We need a cover that keeps cardboard tubes in the eight sloping channels of a drone's magazine, 50 a year. Measured up the slope from the axis of the gates' rod, it lies on nine 12 mm dividers at 62 mm pitch that run from -19 to 508 mm, with its underside 6.5 mm off that axis; the 4 mm end plates stand 568 mm apart, each with a 64 x 2 mm slot centred at 467 mm. In the middle of each channel a gate's 30 mm wide tail leaves its 4.5 mm radius hub with its back at 28° to the cover and must be stopped after opening 35°, while a 1.2 mm spring wire crosses the cover at 10.4 mm, 1.5 mm from one divider, and both enter from the lower end; a shut gate presses up with 4.5 N at 20 mm, under a stiffener.

The stiffener takes the push of the shut gates, so the panel needs little strength of its own and weight decides: 0.5 mm phenolic laminate comes to about 0.2 kg. Routing cuts the whole outline from sheet without tooling.

A 60 mm tab at each side passes through the end plate's slot, but places the panel only roughly: beside the fillets at its root the slot leaves 0.8 mm of play each way along the slope. The gates' open stop moves by 1° for each 0.1 mm, so it could lie anywhere from 27° to 43°, and the lever that trips the gates needs 31°. The panel is therefore set with a gauge on the gates' rod when it is glued to the dividers, with the ends of its notches 1.5 mm up the slope from the rod's axis, to within 0.3 mm.

The lower edge does the precise work. Each channel has a notch 20.5 mm deep, and its end lies where the back of the gate's tail arrives at 35°, so the panel is the gate's open stop. The notch leaves 1.5 mm beside the tail on its free side. On the other side it runs on as a 4 mm slot beside the divider, up to 13 mm above the axis, for the spring wire. Both are open toward the lower end, so a gate slides in with its spring already on. Inside corners have a radius of 1.2 mm for a 2 mm cutter.

The model, in CadQuery:

```python
"""Inner panel. x runs up the slope, with the axis of the gates' rod at x = 201 (GATE_S); y = 0 is midway between the end plates, and z = 0 is the panel's underside, 6.5 off that axis."""

import math
import cadquery as cq

HALF = 284  # inner face of each end plate from the middle
PLATE_T = 4
SLOPE = 45
PANEL_N = 110.5
PANEL_T = 0.5
TOP_S = 709
PANEL_S = 182
PITCH, CHANNELS, DIVIDER_T = 62, 8, 12
DIVIDER_Y = [PITCH * (i - CHANNELS / 2) for i in range(CHANNELS + 1)]
CHANNEL_Y = [y + PITCH / 2 for y in DIVIDER_Y[:-1]]
PANEL_TAB_S, PANEL_TAB_L = 668, 60
GATE_S = 201
GATE_N = 104
GATE_OPEN = 35
GATE_HUB_R = 4.5
GATE_WEB = 30
TAIL_DROP = 11.5
TAIL_L = 43.5
LEG_SLOT_S, LEG_SLOT_W = 214, 4  # the fixed leg passes the inner panel in a slot that is open toward the magazine's mouth


def sin(degrees):
    return math.sin(math.radians(degrees))


def cos(degrees):
    return math.cos(math.radians(degrees))


def plate(points, thickness):
    """A flat plate with its outline from (x, y) or (x, y, corner radius)."""
    body = cq.Workplane("XY").polyline([p[:2] for p in points]).close().extrude(thickness)
    for x, y, *radius in points:
        if radius:
            corner = cq.selectors.NearestToPointSelector((x, y, thickness / 2))
            body = body.edges(corner).fillet(radius[0])
    return body


TAIL_TIP = 2.5
TAIL_FACE = SLOPE - math.degrees(math.atan2(GATE_HUB_R + TAIL_DROP - TAIL_TIP, TAIL_L))  # slope of the tail's back in the magazine
NOTCH_S = GATE_S + (GATE_HUB_R * cos(SLOPE - TAIL_FACE) - (PANEL_N - GATE_N) * cos(TAIL_FACE + GATE_OPEN)) / sin(TAIL_FACE + GATE_OPEN)  # a gate's open stop

near, far = PANEL_TAB_S - PANEL_TAB_L / 2, PANEL_TAB_S + PANEL_TAB_L / 2
edge = [(PANEL_S, -HALF), (near, -HALF, 1.2), (near, -HALF - PLATE_T), (far, -HALF - PLATE_T), (far, -HALF, 1.2), (TOP_S, -HALF)]
half, wall = GATE_WEB / 2 + 1.5, (DIVIDER_T - PITCH) / 2
notch = [(PANEL_S, half), (NOTCH_S, half, 1.2), (NOTCH_S, wall + LEG_SLOT_W), (LEG_SLOT_S, wall + LEG_SLOT_W, 1.2), (LEG_SLOT_S, wall, 1.2), (PANEL_S, wall)]
notches = [(s, y + beside, *radius) for y in reversed(CHANNEL_Y) for s, beside, *radius in notch]  # for each gate's tail and spring
panel = plate([*edge, *[(p[0], -p[1], *p[2:]) for p in reversed(edge)], *notches], PANEL_T)

result = panel
```
